Close the service window at the upper end of a welding robot's arm. Behind it are the elbow's output screws and a grease plug, which a fitter needs to reach every few years.

The window is 106 mm across, in a flat machined boss of 134 mm. Four M4 threads, 9 mm deep, lie on a 120 mm circle. A flat rubber gasket, 0.8 mm thick when squeezed, goes between. The screws are M4 x 10.

It faces outward beside the weld, so expect spatter, dust and the odd knock from a fixture. It carries no load. One per robot, 300 robots a year.

Hot spatter and knocks rule out a thin plastic lid. A flat steel disc is the simplest part that survives both, and laser cutting needs no tool.

The disc is 134 mm across, flush with the boss, so no edge stands out to catch. Four 4.5 mm holes on the 120 mm circle match the threads.

Thickness is the one real choice. The screws stand 85 mm apart, and between them the disc alone presses the gasket down. At 2 mm it is eight times as stiff as at 1 mm and weighs only about 0.2 kg. The M4 x 10 screws then reach 7 mm into their threads. The S235 is powder coated.

CAD program (build123d, mm):

```python
"""Elbow cap."""

import math
from collections import namedtuple
from build123d import *

ARM_LENGTH = 605  # J2 to J3
CLEAR = {3: 3.4, 4: 4.5, 5: 5.5, 6: 6.6, 8: 9, 10: 11}  # ISO 273 medium
FOOTED = (Align.CENTER, Align.CENTER, Align.MIN)
Holes = namedtuple("Holes", "face points size depth kind sink", defaults=(0,))  # kind: "tap", "through tap", "clear", "plain", "ream", "pin" (reamed to its floor); sink: depth of a counterbore


def left(x, y=0, z=0):
    return Plane((x, y, z), (0, -1, 0), (-1, 0, 0))


def polar(r, degrees):
    return r * math.cos(math.radians(degrees)), r * math.sin(math.radians(degrees))


def ring(d, count, start=0):
    return tuple(polar(d / 2, start + 360 * k / count) for k in range(count))


Reducer = namedtuple("Reducer", "od flange pcd count screw body depth nose nose_z out out_z out_pcd out_count out_screw shaft bore hub hub_z hub_pcd hub_screw cord")
RV_60N = Reducer(183, 24, 168, 16, 8, 153, 28.5, 151, 35, 133, 41, 104, 12, 10, 24, 0, 38, 74, 0, 0, 2)
RV_25N = Reducer(133, 20, 123, 16, 5, 113, 27, 111, 29, 94, 35, 72, 12, 8, 20, 0, 32, 87, 0, 0, 2)
ARM_CAP_X = -197
ARM_CAP_T = 2
ARM_HUBS = ((0, RV_60N, 84, 140), (ARM_LENGTH, RV_25N, 67, 106))  # height, reducer, radius of the bosses, window
ARM_CAP_THREADS = tuple(Holes(left(ARM_CAP_X, 0, z), ring(boss + window / 2, 4, 45), 4, 9, "tap") for z, _, boss, window in ARM_HUBS)


def cut_outs(cuts, thickness):
    for at, d in cuts:
        with Locations(at):
            Cylinder(d / 2, thickness, align=FOOTED, mode=Mode.SUBTRACT)


def arm_cap_cuts(k):
    return tuple((p, CLEAR[4]) for p in ARM_CAP_THREADS[k].points)


k = 1

with BuildPart() as cap:
    Cylinder(ARM_HUBS[k][2], ARM_CAP_T, align=FOOTED)
    cut_outs(arm_cap_cuts(k), ARM_CAP_T)

result = cap.part
```
